When power fails, a sprung pin stops this plate and so brakes a robot joint's motor. The plate sits round a Ø29.96 motor shaft, between two Ø47 friction washers that turn with the shaft and let it slip at 4.5 N m. The Ø6 pin moves parallel to the shaft at 31 mm radius. Its tip waits 3 mm above the level of the plate's underside and drops to that level. It must catch within 70° of motor turn, at either direction of rotation. The motor may still be running at 3600 rpm, so the plate should store little energy. The room around it is Ø66, dry and closed. Two go into each arm, 1200 a year.

The pin stops the plate dead while the shaft slips on, so only the plate's own inertia hits the pin. I keep it light: a ring from Ø30.3 to Ø42 with six tapered points, 2 mm thick. At full speed it holds about 0.6 J.

Six points repeat every 60°, inside the 70° limit once the pin is down. At full speed the limit is missed: pin and plunger weigh about 7 g and their spring pushes with 1.4 to 0.8 N, so the 3 mm fall takes about 6 ms, and at 3600 rpm the motor turns some 120° meanwhile. No plate can mend that; the drive must first slow the motor below about 280 rpm, where the fall costs only 10°, and hold the pin up until then. When power fails it can do neither by itself, so the arm's 48 V supply needs a buffer, such as a bank of capacitors, that lasts until the motor has slowed. The points reach Ø64, which gives the pin 4 mm of radial overlap and leaves 1 mm to the wall. The lifted pin clears the plate by 1 mm, and the dropped one meets its whole thickness.

Each point narrows from 9 mm at the root to 4 mm at the tip. At the slip torque the pin pushes with 4.5 / 0.030 = 150 N, about 55 MPa at the root. The blow itself is higher and must be tested, so the roots have 2 mm fillets and the C45 is hardened. A flat outline like this is laser-cut without any tool.

The model, in CadQuery:

```python
"""Large brake plate. Its underside lies at z = 17.5, and the pin drops toward -z."""

import math
import cadquery as cq

STAR_T, STAR_POINTS, STAR_ROOT_W, STAR_TIP_W = 2, 6, 9, 4  # brake plate
SLEEVE_D = 9

z_star = 17.5
disc_d = 48
brake_d = 30
chamber_d = disc_d + 2
pin_r = chamber_d / 2 + 1.5 + SLEEVE_D / 2
star_d = 2 * pin_r + 2

valley, tip = 42 / 2, star_d / 2

plane = cq.Workplane("XY", origin=(0, 0, z_star))
point = (
    plane.polyline([
        (valley - 1, -STAR_ROOT_W / 2),
        (tip, -STAR_TIP_W / 2),
        (tip, STAR_TIP_W / 2),
        (valley - 1, STAR_ROOT_W / 2),
    ])
    .close()
    .extrude(STAR_T)
)

star = plane.circle(valley).extrude(STAR_T)
for i in range(STAR_POINTS):
    star = star.union(point.rotate((0, 0, 0), (0, 0, 1), i * 360 / STAR_POINTS))

result = (
    star.intersect(plane.circle(tip).extrude(STAR_T))
    .edges("|Z")
    .filter(lambda e: math.hypot(e.Center().x, e.Center().y) < valley + 0.1)
    .fillet(2)
    .faces(">Z")
    .workplane(origin=(0, 0, z_star + STAR_T))
    .hole(brake_d + 2 * 0.15)
)
```
